The raised end of an inclined conveyor rests on two upright legs. Each stands on a cross bar and is bolted to a plate under the conveyor.

Heights are from the leg's foot.
- The cross bar below is 50 mm wide.
- The plate, 6 mm thick, lies against the leg's inner side. Two M10 bolts pass right through plate and leg, at 601.5 and 671.5 mm, on the leg's centre line. They are tightened fully.
- A horizontal brace, 50 mm square, meets the leg's front side at 160 mm.
- The sloping casing crosses the line of the leg's front face at 727 mm.
- Load: 1.5 kN down, brought in by the plate, 28 mm from the leg's middle.
- Coolant drips on it; no chips or water may collect inside.
- Two a machine, 400 a year.

Stiffness and a flat face for plate and brace matter more than strength here. Square tube 50 × 50 × 2.5 in S235 matches the width of bar and brace, so every weld has a full edge. The off-centre load bends it by 1,500 × 28 N mm; over a section modulus of about 6,800 mm³ that is 6 MPa.

The leg is sawn to 700 mm. That leaves 28.5 mm above the upper bolt and stays below the casing.

What could fail is the hollow wall under a tight M10 bolt. So both cross holes are drilled to 16.1 mm through both walls, for 16 mm sleeves that are welded in and take the clamping force. The foot is closed by the bar it is welded to, and the open top takes a standard plug for 50 mm tube.

CAD program (CadQuery, mm):

```python
"""Support leg. It stands on z = 0, its foot; the heights among the constants are from the shop floor, 320 mm lower."""

import math
import cadquery as cq

PITCH = 31.75
TROUGH_TOP = 340
TROUGH_H = 120
TAIL_Z = TROUGH_TOP - TROUGH_H / 2
TAIL_R = PITCH  # radius at which the conveyor's belt turns round at its low end
SLOPE = 60
SIN = math.sin(math.radians(SLOPE))
TAN = math.tan(math.radians(SLOPE))
TAN_HALF = math.tan(math.radians(SLOPE / 2))
CURVE_Y = 2900
CURVE_R = 250
FLOOR_DEPTH = TAIL_R + TROUGH_H / 2  # from the belt's upper run to the casing's underside, square to the slope


def slope_y(z, depth):
    """y at height z on a line that runs parallel to the sloping belt, that far under its upper run."""
    return CURVE_Y + CURVE_R * TAN_HALF + (z - TAIL_Z - TAIL_R) / TAN + depth / SIN


SUPPORT_Y = 3600
TUBE = 50
TUBE_WALL = 2.5
SUPPORT_TOP = 1020
FOOT_BAR_TOP = 320
GUSSET_L = 150
GUSSET_HOLES = [(-35, 30), (-35, 100), (-85, 30)]
SLEEVE_HOLE = 16.1
UPPER_GUSSET_Y = SUPPORT_Y - GUSSET_HOLES[0][0]
UPPER_GUSSET_Z = (UPPER_GUSSET_Y - GUSSET_L - slope_y(0, FLOOR_DEPTH)) * TAN
LEG_BOLTS = [(SUPPORT_Y, UPPER_GUSSET_Z + z) for _, z in GUSSET_HOLES[:2]]
SUPPORT_LEG_L, SUPPORT_LEG_HOLES = SUPPORT_TOP - FOOT_BAR_TOP, [z - FOOT_BAR_TOP for _, z in LEG_BOLTS]


def box_tube(w, h, wall, length):
    outer = cq.Workplane("XY").rect(w, h).extrude(length).edges("|Z").fillet(2 * wall)
    bore = cq.Workplane("XY").rect(w - 2 * wall, h - 2 * wall).extrude(length).edges("|Z").fillet(wall)
    return outer.cut(bore)


length = SUPPORT_LEG_L
holes = SUPPORT_LEG_HOLES

sleeve_holes = (
    cq.Workplane("YZ")
    .pushPoints([(0, z) for z in holes])
    .circle(SLEEVE_HOLE / 2)
    .extrude(TUBE / 2, both=True)
)

result = box_tube(TUBE, TUBE, TUBE_WALL, length).cut(sleeve_holes)
```
